In a 25 mm anodised bore, this piston turns air at 1.0 MPa, 1.5 MPa at proof, into thrust both ways, 736 N at most, and stops metal to metal at each end of its stroke. Taking its rear stop face as datum, the rear wall is flat outside a 12 mm dimple and a 1.8 mm air hole opens in the bore's side, centred 1 mm ahead; at the other end it meets a flat collar 22.4 mm across with a 12.6 mm hole, and air must get in there too. It joins an 11.95 mm rod with an 8.05 mm spigot 7 mm long, to be staked at its end, and carries a springy split magnet ring of 24.4 x 16 x 6.8 mm and a rubber seal 17.5 mm inside and 2.9 mm wide; allow 20 mm of length and 20,000 a year.

Low moving mass and a field free for the magnet both point to aluminium. I turn 6061-T6, with lands, grooves and rod seat cut in one chucking from the front, so they share an axis; the countersink and the rear stop face take a second chucking.

The lands are 24.88 mm across, 0.12 mm under the bore, and guide the piston without a wear ring; that saves a part but leaves wear to be tested. The seal groove is 3.3 mm wide and the magnet groove 7 mm, so both rings have a little end room.

At the rear a 16 mm pad, 1 mm high, takes the stop and leaves half the air hole open. A 20 mm pad, 0.5 mm high, takes the stop in front and leaves a ring of space round it for the air.

The rod's shoulder bears at 7 mm, and an 11 mm countersink receives the staked spigot. The thinnest tube is 2 mm, under the magnet: 736 N over 88 mm² is 8 N/mm². Overall length is 17 mm.

CAD program (CadQuery, mm):

```python
"""Piston."""

import cadquery as cq

BORE = 25
ROD = 12
BREAK = 0.3  # edge break and lead-in
PISTON_D, PISTON_L = BORE - 0.12, 17
REAR_PAD_D, REAR_PAD_H, FRONT_PAD_D, FRONT_PAD_H = 16, 1, 20, 0.5
SEAL_ROOT, SEAL_Z, SEAL_GROOVE_W = 17.5, 3.2, 3.3
MAGNET_ROOT, MAGNET_Z, MAGNET_GROOVE_W = 16, 7.8, 7
SPIGOT_D, SPIGOT_L, FLARE_D, FLARE_L = 8, 7, 11, 2
PISTON_OUTSIDE = [(FRONT_PAD_D, PISTON_L), (FRONT_PAD_D, PISTON_L - FRONT_PAD_H), (PISTON_D - 2 * BREAK, PISTON_L - FRONT_PAD_H),
                  (PISTON_D, PISTON_L - FRONT_PAD_H - 0.5), (PISTON_D, REAR_PAD_H + 0.5), (PISTON_D - 2 * BREAK, REAR_PAD_H),
                  (REAR_PAD_D, REAR_PAD_H), (REAR_PAD_D, 0)]
PISTON_BORE = [(ROD + 2 * BREAK, PISTON_L), (ROD, PISTON_L - BREAK), (ROD, SPIGOT_L), (SPIGOT_D + 2 * BREAK, SPIGOT_L),
               (SPIGOT_D, SPIGOT_L - BREAK), (SPIGOT_D, FLARE_L), (FLARE_D, 0)]


def turned(*outline):
    """The outline of (diameter, z) points revolved about Z."""
    return cq.Workplane("XZ").polyline([(d / 2, z) for d, z in outline]).close().revolve(360, (0, 0), (0, 1))


piston = turned(*PISTON_OUTSIDE, *PISTON_BORE[::-1])
for root, z, width in ((SEAL_ROOT, SEAL_Z, SEAL_GROOVE_W), (MAGNET_ROOT, MAGNET_Z, MAGNET_GROOVE_W)):
    piston = piston.cut(turned((root, z), (BORE, z), (BORE, z + width), (root, z + width)))

result = piston
```
